When a cargo drone's arm swings out for flight, a sprung lever on the arm hooks round a post on the fixed half of the hinge. Design the post.
- It stands in a reamed hole, 9 mm across, through a 9 mm wall of an aluminium casting, and must never work loose.
- The lever's claw is 8 mm thick, runs 0.2 mm above the casting's face, and is cut for a 10 mm round post.
- The claw must not be able to lift off.
- Pull from the claw: 900 N sideways, with one motor stopped.
- The claw slides over the post each time the arm is opened out, often with grit on it.
- Rain and fertiliser; 12,000 a year.

Grit and a sliding claw call for a hard surface, and fertiliser for one that resists rust. Hardened 420 stainless gives both. The stud is turned from bar with stock left on the shank, then hardened and ground.

The shank is 9.04 mm across and 9 mm long, a press fit with 0.04 mm of interference, and a lead at its end starts it straight. The 10 mm body is wider than the hole, so its shoulder sets the height. The pull acts about 4.2 mm above that shoulder: 900 × 4.2 / 72.5 = 52 MPa in the shank, low for this steel.

The body is 9 mm high, which leaves 0.8 mm over the claw, so dirt doesn't jam it. A 14 mm head, 3 mm thick, overlaps the claw by 2 mm and keeps it down. The head's upper edge is bevelled.

CAD program (build123d, mm):

```python
"""Catch stud."""

from functools import cache
from build123d import *

STUD_HEAD = (14, 3)
LEVER_T = 8
STUD_D = 10
STUD_SHANK = (9, 9)
STUD_PRESS = 0.04


def turned(profile, mode=Mode.ADD):
    """A profile of (radius, z), revolved about z."""
    with BuildSketch(Plane.XZ, mode=Mode.PRIVATE) as section:
        with BuildLine():
            Polyline(profile, close=True)
        make_face()
    return revolve(section.sketch, Axis.Z, mode=mode)


def solid_round(profile):
    return [(0, profile[0][1]), *profile, (0, profile[-1][1])]


STUD_R, STUD_H = (STUD_SHANK[0] + STUD_PRESS) / 2, LEVER_T + 1
STUD_PROFILE = [(STUD_R - 0.5, -STUD_SHANK[1]), (STUD_R, 1 - STUD_SHANK[1]), (STUD_R, 0), (STUD_D / 2, 0), (STUD_D / 2, STUD_H), (STUD_HEAD[0] / 2, STUD_H),
                (STUD_HEAD[0] / 2, STUD_H + STUD_HEAD[1] / 2), (STUD_HEAD[0] / 2 - 2, STUD_H + STUD_HEAD[1])]


@cache
def make_catch_stud():
    with BuildPart() as stud:
        turned(solid_round(STUD_PROFILE))
    return stud.part


result = make_catch_stud()
```
